A small ground robot's welded hull has 3 mm aluminium side walls, too thin to carry its wheel bearings, so each of the six axles needs a local reinforcement on the wall's inner face (150 a year). From the axle's centre, it must seat a bearing housing with a 62 mm pilot that reaches 11 mm in from the wall's outer face, bears on a land 2.3 mm wide near its end and carries an O-ring standing 62.9 mm across before fitting, and it must take the housing's four M5 screws at ±26.2 mm both ways. A kerb strike puts 5.9 kN radially on the pilot; the hull's floor passes 49 mm below the centre, but at the end axles only 46.6 mm, and there it rises at 20 degrees toward one side or the other.

The wall is welded aluminium, so I use 5052 plate, laser cut and welded on. At 8 mm thick it reaches the pilot's full 11 mm together with the wall, and gives the M5 threads 8 mm. The kerb load on the pilot's land is 5,900 / (62 x 2.3) = 41 MPa, which the plate bears even where welding has softened it.

The bore is cut after welding, through wall and plate together, so that heat cannot pull it out of place. A 20 degree cone runs through the wall and 1.5 mm into the plate. At the seam it is 63.1 mm across, wider than the 62.9 mm O-ring, so the ring meets no edge. An R2 round leads it into the bore.

The outline is 96 mm wide. Its lower edges slope up both ways from 42 mm below the centre, so one symmetrical part clears the rising floor at either end of the hull. Its corners are rounded R15.

CAD program (CadQuery, mm):

```python
"""Bearing doubler."""

from math import cos, radians, sin, tan
import cadquery as cq

WALL = 3
DOUBLER = 8


def polar(r, angle):
    return r * cos(radians(angle)), r * sin(radians(angle))


def pairs(x, y):
    return [(i * x, j * y) for j in (-1, 1) for i in (-1, 1)]


def four_on(circle):
    return pairs(*polar(circle / 2, 45))


KNEE_Y = 337
KNEE_Z = 102
BELLY_Y, BELLY_Z = 270, 78
HOUSING_PILOT = 62
HOUSING_SCREWS = four_on(74)
SEAL_LEAD_ANGLE, SEAL_LEAD_DEPTH, SEAL_LEAD_ROUND = 20, 1.5, 2  # the O-ring's lead-in to ISO 3601-2: one cone through the side wall, so deep into the doubler, rounded into the bore
DOUBLER_HALF, DOUBLER_KEEL = 48, 43


def housing_seat(z):
    """The half section of a bearing housing's seat in doubler and side wall, which meet at z. The O-ring first touches the cone behind their seam."""
    bore, knee = HOUSING_PILOT / 2, z - SEAL_LEAD_DEPTH
    mouth = bore + (WALL + SEAL_LEAD_DEPTH) * tan(radians(SEAL_LEAD_ANGLE))
    tangent = SEAL_LEAD_ROUND * tan(radians(SEAL_LEAD_ANGLE / 2))  # from the knee to either end of its round
    dx, dz = polar(tangent, 90 - SEAL_LEAD_ANGLE)
    return (
        cq.Workplane("XZ")
        .moveTo(0, z - DOUBLER)
        .lineTo(bore, z - DOUBLER)
        .lineTo(bore, knee - tangent)
        .tangentArcPoint((bore + dx, knee + dz), relative=False)
        .lineTo(mouth, z + WALL)
        .lineTo(0, z + WALL)
        .close()
    )


rise = DOUBLER_HALF * (KNEE_Z - BELLY_Z) / (KNEE_Y - BELLY_Y)
outline = [
    (0, -DOUBLER_KEEL),
    (DOUBLER_HALF, rise - DOUBLER_KEEL),
    (DOUBLER_HALF, DOUBLER_HALF),
    (-DOUBLER_HALF, DOUBLER_HALF),
    (-DOUBLER_HALF, rise - DOUBLER_KEEL),
]
doubler = (
    cq.Workplane("XY")
    .polyline(outline)
    .close()
    .extrude(DOUBLER)
    .edges("|Z")
    .fillet(15)
    .faces(">Z")
    .workplane(origin=(0, 0, 0))
    .pushPoints(HOUSING_SCREWS)
    .hole(5)
    .cut(housing_seat(DOUBLER).revolve(360, (0, 0), (0, 1)))
)

result = doubler
```
